- Job: the crank-side wall of a trout fly reel. It carries the shaft's front bearing and ties five spacers together.
- Datum: inner face and spool axis, heights outward, x toward the foot.
- Bush 10 mm across and 6 mm long, from −0.5 to 5.5 mm. It takes the shaft's outward thrust, 50 N, and up to 90 N sideways. The shaft, 5.96 mm, passes through.
- Spool flange, 54.6 mm across, enters 0.5 mm; 0.15 mm tippet must not slip past.
- Spacers at radius 30.8 mm, at 90°, 180°, 270° and ±9.5°: spigots 3.26 × 1.2 mm, tapped M2, for M2 × 6 screws with 3 mm heads. The two near the foot push sideways with up to 320 N.
- Rim of nickel silver: bore 67.6 mm, lip at 4.5 mm, inner edge rolled in 0.3 mm.
- The crank sweeps past at 6.6 mm.
- Every gram counts; the reel gets wet and gritty.
- Yearly need: 300.

Light weight and a true bearing seat lead to aluminium 6061, turned on both sides, pocketed, drilled and reamed. It is anodised black all over, so that the film parts it from the rim and the bush.

The disc is 4.5 mm thick, too thin for the bush. A boss 22.5 mm across and 1.6 mm high adds the depth and still clears the crank by 0.5 mm. A ledge of 0.6 mm at its outer end takes the thrust: 50 N over π × 10 × 0.6 mm² is under 3 MPa.

The flange recess is 54.84 mm across and 1.1 mm deep, which leaves a gap of 0.12 mm. Below it, a ring pocket from 14 to 54 mm goes down to a 1.2 mm web and saves about 13 g. The hub left inside has 2 mm of wall round the bush.

Spigot seats are reamed 3.3 mm. The screw heads sink 1 mm into the outer face.

CAD program (CadQuery, mm):

```python
"""Front plate."""

import math

import cadquery as cq

RIM_GRIP, RIM_ROLL = 0.09, 0.3  # press fit on the plate, and the edge that is rolled in behind it
PLATE_D, PLATE_T, BOSS_D, BOSS_H, BOSS_R = 67.6, 4.5, 22.5, 1.6, 1.4
FLANGE_GAP, RECESS_DEPTH = 0.12, 1.1  # the gap round each flange is finer than a 5X tippet
POCKET_D, POCKET_DEPTH, HUB_D = 54, 3.3, 14  # lightens the front plate
PILLAR_R, PILLAR_ANGLES, BAR_ANGLE = 30.8, (90, 180, 270), 9.5
SPIGOT_D = 3.3
SEAT_DEPTH = 1.4
PILOT_D, PILOT_DEPTH = 3.1, 1.9  # drilled ahead of the reamer
EDGE = 0.2
M2_HOLE = 2.15
SCREW_SEAT_D, SCREW_SINK = 3.1, 1
SPOOL_D = 54.6
FRONT_BUSH_D = 10
LEDGE_D = 7
LEDGE_T = 0.6
HOLES = [
    (PILLAR_R * math.cos(math.radians(a)), PILLAR_R * math.sin(math.radians(a)))
    for a in (*PILLAR_ANGLES, BAR_ANGLE, -BAR_ANGLE)
]
RECESS_D = SPOOL_D + 2 * FLANGE_GAP
FRONT_SEAT = PLATE_T + BOSS_H - LEDGE_T


def plate_disc(depth):
    """The disc, with the rim's seat and the recess for the spool flange. The inner face is at z = 0."""
    disc = (
        cq.Workplane("XY")
        .circle((PLATE_D + RIM_GRIP) / 2)
        .extrude(PLATE_T)
        .faces("<Z")
        .edges()
        .chamfer(2 * RIM_ROLL + RIM_GRIP / 2)
        .faces(">Z")
        .edges()
        .chamfer(EDGE)
    )
    return disc.cut(cq.Workplane("XY").circle(RECESS_D / 2).extrude(depth))


def frame_holes():
    """A spigot's seat on the inner face and a screw head's on the outer, at each of the five spacers."""
    holes = cq.Workplane("XY", origin=(0, 0, PLATE_T)).pushPoints(HOLES).circle(SCREW_SEAT_D / 2).extrude(-SCREW_SINK)
    for d, depth in ((SPIGOT_D, SEAT_DEPTH), (PILOT_D, PILOT_DEPTH), (M2_HOLE, PLATE_T)):
        holes = holes.union(cq.Workplane("XY").pushPoints(HOLES).circle(d / 2).extrude(depth))
    return holes


def front_plate_blank():
    boss = cq.Workplane("XY", origin=(0, 0, PLATE_T)).circle(BOSS_D / 2).extrude(BOSS_H)
    return (
        plate_disc(RECESS_DEPTH)
        .union(boss)
        .faces(">Z")
        .edges()
        .fillet(BOSS_R)
        .cut(cq.Workplane("XY").circle(FRONT_BUSH_D / 2).extrude(FRONT_SEAT))
        .cut(cq.Workplane("XY").circle(LEDGE_D / 2).extrude(PLATE_T + BOSS_H))
    )


pocket = cq.Workplane("XY").circle(POCKET_D / 2).circle(HUB_D / 2).extrude(POCKET_DEPTH)

result = front_plate_blank().cut(pocket).cut(frame_holes())
```
